We need the housing between a robot's elbow and its rotating forearm. Datum: forearm axis Z, forward from the elbow; X left, Y up.

- Elbow: axis along X at Y −120, Z 0. A pin of 25 mm enters from each side, its flange bearing at X ±58. The lower arm's head, 80 wide, swings between.
- Push rod: a 20 mm pin along X at Y −120, Z −170, seated at X ±57, loaded with 15 kN near the middle.
- Forearm bearings: 72 × 9 from Z 2.5, 85 × 10 from Z 120, then an 85 × 8 seal ending at 139.
- Gears between Z −24 and 2: diameters 81 at the axis, 56 at (−46.8, −10.8), 15.2 at (−42, 22.9). The last two each have a 16 × 5 bearing ahead of Z 2.
- Cover: closes the oil room at Z −24.

Every kilogram loads the shoulder. Build: 1,000 yearly.

Weight at the elbow decides for aluminium. The gear case, barrel, ears and lever make one sand casting, so the rod's force crosses no bolted joint. It is cast with the barrel up, and cores form the gear room and the bore.

Each ear runs back into the lever and forward into a gusset along the barrel. Ears start at X ±44, 4 mm clear of the lower arm's head, and are about 13.5 mm thick at the elbow pins. Both 25 mm holes are reamed in one pass, so the pins stay in line. At the lever about 9 kN falls on one side: 9,000 / (20 × 10.5) = 43 MPa. Where each lever leaves its ear (Y −92, Z −22), the rod's changing force would start a crack from a sharp corner, so a radius of 5 mm blends it. Between each ear's inner face and the barrel a plain casting would have a sharp groove of only 38°, which is filled to a hollow of the same radius. The corners outside the ears and round the gear case are still sharp in the program and could crack as well; the casting drawing asks the pattern maker for 5 mm there.

The two forearm seats are bored 0.04 mm under size, because aluminium grows more than the bearing rings and must still grip when warm. The wall round the front seat is about 10 mm. Seven M5 threads and two 4 mm pins take the cover, and an M12 port on top fills the oil.

CAD program (CadQuery, mm):

```python
"""Upper arm."""

import math
import cadquery as cq


class Gear:
    """Involute teeth of 20 degrees between two levels along Z; a tooth stands on +X."""

    def __init__(self, module, teeth, start, end):
        self.module, self.teeth, self.start, self.end = module, teeth, start, end


class Flat:
    """A face across Z, milled from level start to level end over a box."""

    def __init__(self, box, start, end):
        self.box, self.start, self.end = box, start, end


class Bore:
    """Round seats from level start to level end."""

    def __init__(self, axis, points, d, start, end, fit=False):
        self.axis, self.points, self.d, self.start, self.end = axis, points, d, start, end
        self.fit = fit


class Holes:
    """Holes from level start to level end: "drill", "tap", "ream" or "spot" with a flat floor."""

    def __init__(self, axis, points, d, start, end, kind="drill", through=False, in_jig=False):
        self.axis, self.points, self.d, self.start, self.end = axis, points, d, start, end
        self.kind, self.through, self.in_jig = kind, through, in_jig

    @property
    def pitch(self):
        return PITCH.get(self.d, 0)


def polar(radius, angle, about=(0, 0)):
    return about[0] + radius * math.cos(math.radians(angle)), about[1] + radius * math.sin(math.radians(angle))


def circle_of(count, diameter, first=0, about=(0, 0)):
    return [polar(diameter / 2, first + 360 * k / count, about) for k in range(count)]


def centres(a, b):
    return a.module * (a.teeth + b.teeth) / 2


def zero_mark(axis, points, level):
    """Dimples that stand in line across a joint when its axis is at zero, where its turn count is set"""
    return Holes(axis, points, 2.5, level, level - math.copysign(0.8, level), in_jig=True)


CRANK_LENGTH = 170
ELBOW_OFFSET = 120
CENTRE = [(0, 0)]
DRAFT, STOCK, LEAD_IN = 1.5, 3, 0.5
ALLOY_SEAT = 0.04
END_FLOAT = 0.5  # room behind the outer ring of a bearing that does not locate its shaft
SHIM = 0.5
PITCH = {3: 0.5, 4: 0.7, 5: 0.8, 6: 1, 8: 1.25, 10: 1.5, 12: 1.75, 16: 2}
DRILL_POINT, JIG_POINT, TAP_RUN_OUT = 140, 118, 2.5  # degrees; pitches drilled past the thread
BEARINGS = {"688": (8, 16, 5, 10.6)}


def blind_seat(axis, points, bearing, start, way, shim=0):
    """A seat for an outer ring, with a relief under the inner ring."""
    _, outside, width, ring = BEARINGS[bearing]
    floor = start + way * (width + shim)
    return [Bore(axis, points, outside, start, floor, fit=True), Bore(axis, points, round((outside + ring) / 2), floor, floor + way)]


OIL_THREAD = 12
LEVER_FACE = 57
BARREL_R = 56
BARREL_END = 146
CASE_JOINT = -24
CASE_FLOOR = 2
CASE_FRONT = 16
ELBOW_AT, LEVER_AT = [(-ELBOW_OFFSET, 0)], [(-ELBOW_OFFSET, -CRANK_LENGTH)]
EAR_INNER, EAR_OUTER, EAR_FACE, EAR_R, LEVER_R = 44, 63, 58, 38, 24  # as cast, the ears pass the lower arm by 3.5 or more
SEAL_LEVEL = 139
TUBE_TEETH, IDLER_PINION_TEETH = Gear(1, 79, -11, 0), Gear(1, 17, -12, 1)
IDLER_TEETH, ROLL_PINION_TEETH = Gear(0.8, 68, -22, -14), Gear(0.8, 17, -23, -13)
IDLER_AT = polar(centres(TUBE_TEETH, IDLER_PINION_TEETH), 193)
WRIST_MOTORS = {4: polar(centres(IDLER_TEETH, ROLL_PINION_TEETH), 82, IDLER_AT)}
CASE_OUTLINE, CASE_ROOM = [(0, 0, BARREL_R + 1), (*WRIST_MOTORS[4], 24), (*IDLER_AT, 44)], [(0, 0, 44), (*WRIST_MOTORS[4], 12.5), (*IDLER_AT, 31)]
EAR_BLEND, COVER_RELIEF = 5, CASE_JOINT + 2  # radius of the ears' hollow corners; the level at which the ears pass over the cover
EAR_ROOT = [(49.2, -57, 4), (47, -18, 4), (20.4, -46, 4), (38.7, -48.7, -EAR_BLEND)]  # it fills the groove between ear and barrel
COVER_SCREWS = [*[polar(50, a) for a in (0, 60, 115, 270, 315)], polar(37, 160, IDLER_AT), polar(37, 240, IDLER_AT)]
COVER_DOWELS = [polar(50, 30), polar(37, 200, IDLER_AT)]
HOSE_POST, HOSE_POST_SEAT, LEVER_TIE = [(-66, -6)], 61, [(6 - ELBOW_OFFSET, -140)]
REAR_BEARING, FRONT_BEARING = CASE_FLOOR + SHIM, 120
ROLL_OIL_PLUG, ROLL_PLUG_SEAT = [(0, -11)], BARREL_R - 0.5
UPPER_CUTS = [Flat((-105, -61, 78, 70), CASE_JOINT - STOCK, CASE_JOINT),
              Bore("Z", CENTRE, 72 - ALLOY_SEAT, CASE_FLOOR, REAR_BEARING + 9, True), *blind_seat("Z", [IDLER_AT], "688", CASE_FLOOR, 1),
              *blind_seat("Z", [WRIST_MOTORS[4]], "688", CASE_FLOOR, 1, END_FLOAT),
              Holes("Z", COVER_SCREWS, 5, CASE_JOINT, CASE_JOINT + 12, "tap"), Holes("Z", COVER_DOWELS, 4, CASE_JOINT, CASE_JOINT + 6, "ream"),
              Flat((-60, -60, 60, 60), BARREL_END + STOCK, BARREL_END),
              Bore("Z", CENTRE, 99, BARREL_END, SEAL_LEVEL + 1), Bore("Z", CENTRE, 85 - ALLOY_SEAT, SEAL_LEVEL + 1, FRONT_BEARING, True),
              Bore("Z", CENTRE, 78, FRONT_BEARING, FRONT_BEARING - 4), zero_mark("Y", [(0, SEAL_LEVEL - 3)], BARREL_R - 3),
              *[cut for s in (1, -1) for cut in (Bore("X", ELBOW_AT, 56, s * EAR_OUTER, s * EAR_FACE),
                                                 Holes("X", LEVER_AT, 30, s * EAR_OUTER, s * LEVER_FACE, "spot"),
                                                 Holes("X", circle_of(4, 40, 45, ELBOW_AT[0]), 5, s * EAR_FACE, s * EAR_INNER, "tap", True))],
              Holes("X", ELBOW_AT, 25, EAR_FACE, -EAR_OUTER, "ream", True), Holes("X", LEVER_AT, 20, LEVER_FACE, -EAR_OUTER, "ream", True),
              Holes("Y", ROLL_OIL_PLUG, 17.5, BARREL_R + 2, ROLL_PLUG_SEAT, "spot"), Holes("Y", ROLL_OIL_PLUG, OIL_THREAD, ROLL_PLUG_SEAT, 43, "tap", True),
              Holes("X", LEVER_TIE, 8, EAR_OUTER, EAR_INNER, "ream", True),
              Holes("X", HOSE_POST, 14, EAR_OUTER, HOSE_POST_SEAT, "spot"), Holes("X", HOSE_POST, 6, HOSE_POST_SEAT, HOSE_POST_SEAT - 12, "tap")]


def spot(axis, point, level):
    """The point at that level along an axis; the other two coordinates keep their order."""
    k = "XYZ".index(axis)
    return (*point[:k], level, *point[k:])


def plane_at(axis, point, level, way=1):
    return cq.Plane(origin=spot(axis, point, level), xDir=spot(axis, (1, 0), 0), normal=spot(axis, (0, 0), way))


def outline(circles, grow=0.0, level=0.0):
    """The wire of a string drawn anticlockwise round circles (x, y, r); a negative radius makes a hollow."""
    rounds = [((x, y), r + grow) for x, y, r in circles]
    normals = [math.degrees(math.atan2(b[1] - a[1], b[0] - a[0]) - math.acos((ra - rb) / math.dist(a, b)))
               for (a, ra), (b, rb) in zip(rounds, rounds[1:] + rounds[:1])]
    string = cq.Workplane("XY", origin=(0, 0, level)).moveTo(*polar(rounds[0][1], normals[-1], rounds[0][0]))
    for k, (centre, r) in enumerate(rounds):
        sweep_angle = (normals[k] - normals[k - 1]) % 360 - (360 if r < 0 else 0)
        middle, end = [polar(r, normals[k - 1] + share * sweep_angle, centre) for share in (0.5, 1)]
        following, next_r = rounds[(k + 1) % len(rounds)]
        string = string.threePointArc(middle, end).lineTo(*polar(next_r, normals[k], following))
    return string.close().val()


def drafted(circles, start, end, edge=0.0, draft=DRAFT):
    """A cast boss or pocket that narrows by the draft from level start up to level end, where its edge is rounded."""
    height = end - start
    loss = height * math.tan(math.radians(draft))
    if len(circles) == 1:
        x, y, r = circles[0]
        solid = cq.Solid.makeCone(r, r - loss, height, cq.Vector(x, y, start), cq.Vector(0, 0, 1))
    else:
        solid = cq.Solid.makeLoft([outline(circles, 0, start), outline(circles, -loss, end)], True)
    body = cq.Workplane(obj=solid)
    return body.edges(">Z").fillet(edge) if edge else body


def hole_section(cut):
    """Half the section of a hole or bore, as (radius, depth)."""
    r, depth = cut.d / 2, abs(cut.end - cut.start)
    if isinstance(cut, Bore):
        mouth = [(r + LEAD_IN + 0.2, -0.2), (r, LEAD_IN)] if cut.fit else [(r, -0.2)]
        return [(0, -0.2), *mouth, (r, depth), (0, depth)]
    if cut.through or cut.kind == "spot":
        return [(0, -0.2), (r, -0.2), (r, depth + cut.through), (0, depth + cut.through)]
    pilot, beyond = {"tap": (r - cut.pitch / 2, TAP_RUN_OUT * cut.pitch), "ream": (r - 0.03, 1), "drill": (r, 0)}[cut.kind]
    run_out = [(pilot, depth), (pilot, depth + beyond)] if beyond else []
    point = pilot / math.tan(math.radians((JIG_POINT if cut.in_jig else DRILL_POINT) / 2))
    return [(0, -0.2), (r, -0.2), (r, depth), *run_out, (0, depth + beyond + point)]


def machine(body, cuts):
    """Takes milled faces, bores and holes off a body."""
    for cut in cuts:
        way = math.copysign(1, cut.end - cut.start)
        if isinstance(cut, Flat):
            u0, v0, u1, v1 = cut.box
            tool = (cq.Workplane("XY", origin=((u0 + u1) / 2, (v0 + v1) / 2, cut.end))
                    .rect(u1 - u0, v1 - v0)
                    .extrude(-way * (abs(cut.end - cut.start) + 0.2)))
            body = body.cut(tool)
        else:
            tool = cq.Workplane("XZ").polyline(hole_section(cut)).close().revolve(360, (0, 0, 0), (0, 1, 0)).val()
            body = body.cut(cq.Compound.makeCompound(
                [tool.moved(plane_at(cut.axis, point, cut.start, way).location) for point in cut.points]))
    return body


def upper_arm_cheek():
    """One ear of the elbow, running forward into a gusset and back into the rod's lever."""
    parting, slope = CASE_JOINT - STOCK, math.tan(math.radians(1))
    tail = -CRANK_LENGTH - LEVER_R
    rear, front = (parting - tail) * slope, (BARREL_END - parting) * slope
    side = [(-ELBOW_OFFSET - EAR_R - 4, parting), (-ELBOW_OFFSET - LEVER_R, tail), (-ELBOW_OFFSET + LEVER_R, tail),
            (-ELBOW_OFFSET + LEVER_R + 4, COVER_RELIEF), (-62, COVER_RELIEF), (-57, parting), (-2, parting),
            (-6, BARREL_END - 4), (-20, BARREL_END - 4), (-ELBOW_OFFSET - EAR_R, 26)]
    profile = (
        cq.Sketch()
        .polygon([*side, side[0]])
        .vertices(">>Y[2]").fillet(EAR_BLEND)  # the hollow corners at the cover's relief, where the lever leaves the ear
        .reset()
        .vertices("<Y").fillet(LEVER_R - 4)
        .reset()
        .vertices(cq.selectors.NearestToPointSelector((-ELBOW_OFFSET - EAR_R, 26, 0))).fillet(EAR_R)
        .reset()
    )
    return (
        cq.Workplane("XZ")
        .polyline([(EAR_INNER, parting), (EAR_INNER + rear, tail - 1), (EAR_OUTER - rear, tail - 1), (EAR_OUTER, parting),
                   (EAR_OUTER - 3, 50), (BARREL_R - 6, BARREL_END), (EAR_INNER + front, BARREL_END)])
        .close()
        .extrude(200, both=True)
        .union(drafted(EAR_ROOT, parting - 1, BARREL_END, draft=1.1))
        .intersect(cq.Workplane("YZ").placeSketch(profile).extrude(EAR_OUTER + 1))
    )


def upper_arm_body():
    parting = CASE_JOINT - STOCK
    return (
        upper_arm_cheek()
        .mirror("YZ", union=True)
        .union(drafted([(0, 0, BARREL_R)], parting, BARREL_END + STOCK, draft=1.1))
        .union(drafted(CASE_OUTLINE, parting, CASE_FRONT, 6))  # the drawing asks for a radius of 5 in the hollow corners left plain here
    )


def upper_arm_core():
    return (
        drafted(CASE_ROOM, CASE_JOINT - STOCK, CASE_FLOOR, 2)
        .union(drafted([(0, 0, 33)], CASE_FLOOR - 1, BARREL_END + 30, draft=1.1))
    )


casting = upper_arm_body().cut(upper_arm_core())

result = machine(casting, UPPER_CUTS)
```
